Design the rear body of a 500 mm wall clock. Datum: clock centre, z = 0 at the wall, twelve o'clock up.

- It hangs on one 4 mm wall screw with an 8 mm head and must carry 80 N.
- Bezel: eight bosses with 2.4 mm pilots at radius 236, the first at 22.5°, ending at z = 45. The skirt's inside radius there is 244.5.
- Glass: radius 228.5, rear face at z = 46.8 to 47.2. Foam pads 3 mm wide, centred at radius 225.7, press it from a land at z = 45.
- Dial: flat ring, radii 135 to 220.5, back at z = 24, with a 4.4 mm notch centred on its edge at nine.
- Gear ornament: radius 134.5, rising through the dial's opening. Its four lugs, at radius 142 on the axes, have front faces at z = 9 and take 2.9 × 13 mm tapping screws from behind, 10.5 mm beyond that face.

The surface between dial and glass is seen through a 444 mm opening. 20,000 a year.

The part joins a dial seat, a spacer wall and a screw flange, and must carry 80 N. I mould it in coloured ABS with 2.5 mm walls, since its visible surface then needs no paint.

The spacer wall opens from radius 221 to 222, which gives draft and ends flush with the opening. It stops at z = 46.5, clear of the thickest pane. The flange ends at radius 243.8, inside the skirt.

The keyhole has a 10 mm entry and a 4.5 mm slot in a 2.5 mm floor: 80 / (4 × 2.5) = 8 MPa in bearing. The pocket for the screw's head opens forward under the dial, so no side core is needed. Two braces reaching back to z = 8 carry its load into the seat and flange; eight ribs 6 mm deep stiffen the seat.

Four bosses reach back to z = 9, with pilots 12.5 mm deep, 2 mm more than the screws need. A 4 mm pip at nine locates the dial.

The part in FreeCAD (millimetres):

```python
"""Case."""

import math

import FreeCAD as App
import Part
from FreeCAD import Vector

WALL, SKIRT, RIB, ROOT_FILLET = 2.5, 2, 1.4, 0.6
DRAFT, RIB_DRAFT, SHUT_OFF = 1, 0.5, 3
OPENING_R = 222
GLASS_R = 228.5
GLASS_Z = 47
SPACER_R, SEAT_R, SEAT_Z = 221, 135, 24
SPACER_Z = GLASS_Z - 0.5  # clear of the thickest pane
FLANGE_R, FLANGE_Z, RIB_H, RIB_ROOT, RIB_REACH, RIBS = 243.8, 45, 6, 1.8, 230, 8
BOSS_D = 6.2
PILOT_D = 2.4
CLEAR_D = 3.5
SCREW_R = 236
LUG_R = 142
CASE_SCREWS = (SCREW_R, 22.5, 360, 8)  # radius, first angle, sweep, count
LATTICE_SCREWS = (LUG_R, 0, 360, 4)
HANGER_Y, HANGER_W, KEY_D, KEY_W, KEY_DROP = 195, 22, 10, 4.5, 11  # keyhole for a 4 mm wall screw
BRACE_PITCH, BRACE_Z = 12, 8
DIAL_R = SPACER_R - 0.5
PIP_AT = (-DIAL_R, 0)
PIP_D = 4
PIP_H = 1
BACK_Z = 6.5
RING_Z = BACK_Z + WALL
Z_AXIS = Vector(0, 0, 1)


def inset(height, angle):
    """How far a drafted side leans in over a height."""
    return height * math.tan(math.radians(angle))


def polar_array(shape, radius, first, sweep, count):
    moved = shape.translated(Vector(radius, 0, 0))
    return [moved.rotated(Vector(), Z_AXIS, first + i * sweep / count) for i in range(count)]


def drafted_block(length, width, top, bottom):
    """Block centred on the Z axis, full size at the top and drafted on all four sides."""
    x, y, d = length / 2, width / 2, inset(top - bottom, RIB_DRAFT)
    wedge = Part.makeWedge(d - x, bottom, d - y, -y, -x, x - d, top, y - d, y, x)
    return wedge.rotated(Vector(), Vector(1, 0, 0), 90)


def drafted_slot(width, top, bottom):
    """Upright slot at the hanger, full size at the top."""
    r, y = width / 2, KEY_DROP / 2
    small = r - inset(top - bottom, 2 * DRAFT)
    end = Part.makeCone(small, r, top - bottom, Vector(0, y, bottom), Z_AXIS, 180)
    outline = Part.makePolygon([
        Vector(-small, -y, bottom), Vector(small, -y, bottom), Vector(r, -y, top), Vector(-r, -y, top),
        Vector(-small, -y, bottom),
    ])
    middle = Part.Face(outline).extrude(Vector(0, KEY_DROP, 0))
    slot = middle.multiFuse([end, end.rotated(Vector(), Z_AXIS, 180)]).removeSplitter()
    return slot.translated(Vector(0, HANGER_Y, 0))


under, within = SEAT_Z - WALL, SEAT_Z - WALL / 2
rib_top = FLANGE_Z - WALL


def at_root(edge):
    """Whether a rib, boss or hanger meets the seat or the spacer wall at this edge."""
    at = edge.CenterOfMass
    on_seat = abs(at.z - under) < 0.01
    on_wall = OPENING_R < math.hypot(at.x, at.y) < GLASS_R and under < at.z < rib_top - 0.01
    return (on_seat or on_wall) and (not isinstance(edge.Curve, Part.Circle) or edge.Curve.Radius < HANGER_W)


# Ribs that reach round to the flange, bosses for the lattice, and the hanger with two deeper braces
rib = drafted_block(RIB_REACH - LUG_R, RIB_ROOT, rib_top, under - RIB_H)
ribs = polar_array(rib, (LUG_R + RIB_REACH) / 2, 0, 360, RIBS)
boss = Part.makeCone(
    BOSS_D / 2 - inset(within - RING_Z, RIB_DRAFT), BOSS_D / 2, within - RING_Z, Vector(0, 0, RING_Z)
)
bosses = polar_array(boss, *LATTICE_SCREWS)
hanger = drafted_slot(HANGER_W, within, 0)
brace = drafted_block(RIB_ROOT, 2 * (RIB_REACH - HANGER_Y), rib_top, BRACE_Z)
braces = [brace.translated(Vector(x, HANGER_Y, 0)) for x in (-BRACE_PITCH / 2, BRACE_PITCH / 2)]
opening = Part.makeCylinder(OPENING_R, SPACER_Z - within, Vector(0, 0, within))
webs = [web.cut(opening) for web in ribs + braces]

# Dial seat, spacer wall that ends just short of the glass, and screw flange
section = [
    (SEAT_R, under), (SPACER_R + WALL, under), (OPENING_R + WALL, FLANGE_Z - WALL), (FLANGE_R, FLANGE_Z - WALL),
    (FLANGE_R, FLANGE_Z), (OPENING_R + SKIRT, FLANGE_Z), (OPENING_R + RIB, SPACER_Z), (OPENING_R, SPACER_Z),
    (SPACER_R, SEAT_Z), (SEAT_R, SEAT_Z), (SEAT_R, under),
]
profile = Part.Face(Part.makePolygon([Vector(r, 0, z) for r, z in section]))
case = profile.revolve(Vector(), Z_AXIS, 360)
bends = [
    edge for edge in case.Edges
    if isinstance(edge.Curve, Part.Circle)
    and OPENING_R + 1 < edge.Curve.Radius < GLASS_R
    and edge.Curve.Center.z < FLANGE_Z - 1
]
case = case.makeFillet(WALL / 2, bends)
case = case.multiFuse(webs + bosses + [hanger]).removeSplitter()
case = case.makeFillet(ROOT_FILLET, [edge for edge in case.Edges if at_root(edge)])

# Room for the wall screw's head, open to the front under the dial, with the keyhole in its floor
head_w = HANGER_W - 2 * WALL
key_bottom, key_top = HANGER_Y - KEY_DROP / 2, HANGER_Y + KEY_DROP / 2
case = case.cut(drafted_slot(head_w, SEAT_Z, WALL))
case = case.cut([
    Part.makeBox(KEY_W, KEY_DROP, WALL, Vector(-KEY_W / 2, key_bottom, 0)),
    Part.makeCylinder(KEY_W / 2, WALL, Vector(0, key_top, 0), Z_AXIS, 180),
    Part.makeCylinder(KEY_D / 2, WALL, Vector(0, key_bottom, 0)),
])

pip = Part.makeCone(PIP_D / 2, PIP_D / 2 - inset(PIP_H, SHUT_OFF), PIP_H, Vector(*PIP_AT, SEAT_Z))
case = case.fuse(pip)
pilot = Part.makeCone(
    PILOT_D / 2, PILOT_D / 2 - inset(under - RING_Z, RIB_DRAFT), under - RING_Z, Vector(0, 0, RING_Z)
)
case = case.cut(polar_array(pilot, *LATTICE_SCREWS))
clearance = Part.makeCylinder(CLEAR_D / 2, WALL, Vector(0, 0, FLANGE_Z - WALL))
case = case.cut(polar_array(clearance, *CASE_SCREWS)).removeSplitter()

result = case
Part.show(result)
```
